Two gear rooms and an equipment hold open through the underside of a pipe crawler's body. One piece must close them all gas-tight. In mm: x from the centre plane, y behind the front axle.
- Body's underside: flat, 72 wide, y -33 to 213.
- Openings: gear rooms at x ±5.5 to ±28, y 74 to 106; hold x ±20, y 113 to 198. Two screws at x ±15, y 64 must be covered too.
- Body's M3 threads, 5 deep: (0, 54), (0, 206), (±31, 65), (±30, 135), (±23.5, 206).
- Pressure: 1 bar from either side.
- Ground clearance: the piece and its screws may reach at most 6 below the body.
- Slides over stones and joints in sewage. Removed for service, so the seal must be renewable.
- 150 a year.

It is a flat lid, so 4 mm aluminium plate is laser-cut to 72 x 167 mm with 4 mm corners. The seal groove and the bevels at both ends are then milled, and the screw holes are drilled in a jig. The plate uses 4 of the 6 mm allowed below the body.

Eight M3 countersunk screws lie flush, so none of them catches on a pipe joint. The plate's ends would if they were square, as steps 4 mm high. So the lower edge of both ends is bevelled 3 mm at 45°, which leaves a 1 mm edge. The bevels set the plate's length: from y 49 to 211 they would cut 1.5 mm into the countersinks, while from y 46 to 213 they stay at least 0.5 mm clear.

One seal line surrounds all the openings: 61 mm wide round the gear rooms, 45 mm round the hold. Narrowing it there makes room for the middle screws outside the seal. The others stand outside it too, so none of them needs sealing. The groove, 2.5 x 1.55 mm, squeezes a 2 mm cord by 22%.

The line encloses about 7,100 mm², so 1 bar pushes with 710 N, or 89 N a screw. The side screws are 70 mm apart, and the groove leaves 2.45 mm of plate; whether the joint stays tight between them is to be tested.

The model, in build123d:

```python
"""Belly cover."""

from typing import NamedTuple
from build123d import *

CLEAR = {1.6: 1.8, 2: 2.4, 2.5: 2.9, 3: 3.4, 4: 4.5, 5: 5.5, 6: 6.6}
SUNK_HEAD = {3: 6.72, 4: 8.96}                                       # ISO 10642
GROOVE = {1: (1.5, 0.78), 1.5: (2, 1.15), 2: (2.5, 1.55)}            # seal cord: groove width and depth
UP = (0, 0, 1)
DOWN = (0, 0, -1)
SIDES = (1, -1)
BODY_X = 36
BELLY_Y0, BELLY_Y1, BELLY_T = 46, 213, 4
BELLY_BEVEL = 3                                                      # under both ends, which so slide over pipe joints
BELLY_SCREWS = [(0, 54), (0, 206), *[(s * x, y) for s in SIDES for x, y in ((31, 65), (30, 135), (23.5, 206))]]
BELLY_SEAL = [(19, 59, 8), (30.5, 72, 8), (30.5, 110, 6), (22.5, 118, 6), (22.5, 200.5, 9)]
COVER_R = 4


def place(at, way, x_dir=None):
    return Plane(origin=at, x_dir=x_dir, z_dir=way).location


def mirrored(half):
    """A closed path that is symmetric about its second axis, from the corners on one side."""
    return [*half, *[(-u, v, r) for u, v, r in reversed(half)]]


def section(*points):
    """The half section of a round piece, from corners (diameter, z) or (diameter, z, fillet)."""
    return rounded([(d / 2, z, sum(r)) for d, z, *r in points], Plane.XZ)


def rounded(corners, plane=Plane.XY):
    """A face through corners (u, v, radius)."""
    with BuildSketch(plane) as sketch:
        Polygon(*[c[:2] for c in corners], align=None)
        for u, v, r in corners:
            if r:
                fillet(sketch.vertices().sort_by_distance((u, v, 0))[0], r)
    return sketch.sketch


def cord_groove(corners, plane, cord=2):
    """The groove for a seal cord along a closed path."""
    path, half = rounded(corners).face().outer_wire(), GROOVE[cord][0] / 2
    inner, outer = sorted((path.offset_2d(k * half) for k in SIDES), key=lambda w: w.length)
    return plane * Face(outer, [inner])


class Holes(NamedTuple):
    """Like holes. kind: drill, tap, ream, or bore (flat floor). sink: diameter of a countersink or lead-in. bore: counterbore."""
    what: str
    at: list
    way: tuple
    d: float
    depth: float
    kind: str = "drill"
    through: bool = False
    sink: float = 0
    bore: tuple = ()
    pitch: float = 0

    @property
    def core(self):
        return round(self.d - self.pitch + 0.01, 1) if self.kind == "tap" else self.d - 0.2 if self.kind == "ream" else self.d

    @property
    def drilled(self):
        return self.depth + (0 if self.through else {"tap": 1.6 * self.pitch, "ream": 0.6}.get(self.kind, 0))

    def profile(self):
        mouth = [(self.bore[0], 0), (self.bore[0], -self.bore[1]), (self.d, -self.bore[1])] if self.bore else \
            [(self.sink, 0), (self.d, (self.d - self.sink) / 2)] if self.sink else [(self.d, 0)]
        if self.through or self.kind == "bore":
            return section((0, 0), *mouth, (self.d, -self.depth), (0, -self.depth))
        pilot = [(self.core, -self.depth), (self.core, -self.drilled)] if self.drilled > self.depth else []
        return section((0, 0), *mouth, (self.d, -self.depth), *pilot, (0, -self.drilled - 0.3 * self.core))

    def seats(self, frame=Location(), lift=0.0):
        """Where the screws in these holes bear."""
        drop = self.bore[1] if self.bore else 0.1 if self.sink > self.d + 2 else 0
        return [frame * place(p, -Vector(self.way)) * Pos(0, 0, lift - drop) for p in self.at]


def sunk(what, at, way, m, depth):
    return Holes(what, at, way, CLEAR[m], depth, through=True, sink=SUNK_HEAD[m] + 0.2)


def drill(*groups):
    """Cuts the holes from the piece that is being built."""
    for holes in groups:
        tool = Solid.revolve(holes.profile().face(), 360, Axis.Z)
        add([tool.moved(place(p, -Vector(holes.way))) for p in holes.at], mode=Mode.SUBTRACT)


def on(points, z):
    return [(x, y, z) for x, y in points]


def oblong(x0, x1, y0, y1, r, z):
    return rounded([(x0, y0, r), (x1, y0, r), (x1, y1, r), (x0, y1, r)], Plane.XY.offset(z))


BELLY_COVER_HOLES = [sunk("cover screws", on(BELLY_SCREWS, -BELLY_T), UP, 3, BELLY_T)]

with BuildPart() as part:
    extrude(oblong(-BODY_X, BODY_X, BELLY_Y0, BELLY_Y1, COVER_R, -BELLY_T), BELLY_T)
    edge = BELLY_T - BELLY_BEVEL    # what the bevels leave of the ends' height
    profile = [(BELLY_Y0 + BELLY_BEVEL, -BELLY_T, 0), (BELLY_Y1 - BELLY_BEVEL, -BELLY_T, 0), (BELLY_Y1 + edge, 0, 0), (BELLY_Y0 - edge, 0, 0)]
    extrude(rounded(profile, Plane.YZ.offset(-BODY_X - 1)), 2 * BODY_X + 2, dir=(1, 0, 0), mode=Mode.INTERSECT)
    extrude(cord_groove(mirrored(BELLY_SEAL), Plane.XY), GROOVE[2][1], dir=DOWN, mode=Mode.SUBTRACT)
    drill(*BELLY_COVER_HOLES)

result = part.part
```
